- Front bearing of a turntable motor's output shaft; it also stops the shaft being pulled out.
- 300,000 a year, put in by a straight press stroke.
- Datum: shaft axis and the rear face of the motor's cover, z forward.
- Cover: 1 mm steel with a Ø12.00 hole.
- Shaft: Ø6.96, nickel-plated steel, 2.5 rpm both ways. Its flat begins at z 6.
- A steel gear on the shaft has its front face at z −1.2. It needs 0.2 mm of end play, and brings a 20 N forward pull.
- Side load 164 N in service, about 315 N in a short jam.
- Room: Ø22 behind the cover; a Ø14 hole in the host's panel from z 2.4 forward.
- Indoors, dry, never re-oiled. Fixed metal must be earthed through the cover.

A slow shaft that nobody will oil suits a sintered bush with oil in its pores. Pressing the powder also forms flange and bore without cutting, and the metal conducts to the cover.

The bore is Ø7.00, which gives the shaft 0.04 mm of play. The press fit alone would close it by up to about 0.03 mm at the cover, so the bush must be pressed in on a mandrel that leaves the bore at Ø7.00. The bore is 6 mm long, so the side load makes 164 / (7 × 6) = 3.9 MPa, and a jam 7.5. A bearing only as long as the 1 mm sheet would see over 23 MPa in service. The front end stops at z 5, short of the shaft's flat, whose edges would otherwise run in the bore.

The body is Ø12.04, a 0.04 press fit in the cover, and passes through the panel with almost 1 mm to spare all round.

The flange is Ø14 × 1.0. Its thickness leaves the gear its 0.2 mm of end play. A pull on the shaft presses the flange against the cover, so the press fit doesn't have to hold it.

The part in FreeCAD (millimetres):

```python
"""Bush. Oil-filled; z = 0 is the flange's seat."""

import FreeCAD as App
import Part
from FreeCAD import Vector

SHEET = 1.0
BUSH_FIT = 0.04
BUSH_D, BUSH_H, BUSH_CHAMFER = 12.0, 4.0, 0.4
BUSH_FLANGE_D, BUSH_FLANGE_H = 14.0, 1.0
SHAFT_D = 7.0
bore = SHAFT_D
d = BUSH_D
length = SHEET + BUSH_H
flange_d = BUSH_FLANGE_D
flange_h = BUSH_FLANGE_H
edge = BUSH_CHAMFER

bush = Part.makeCylinder((d + BUSH_FIT) / 2, length)
top_edges = [e for e in bush.Edges if abs(e.CenterOfMass.z - length) < 1e-6]
bush = bush.makeChamfer(edge, top_edges)

flange = Part.makeCylinder(flange_d / 2, flange_h, Vector(0, 0, -flange_h))
bush = bush.fuse(flange).removeSplitter()

hole = Part.makeCylinder(bore / 2, length + flange_h + 2, Vector(0, 0, -flange_h - 1))
bush = bush.cut(hole).removeSplitter()

result = bush
Part.show(result)
```
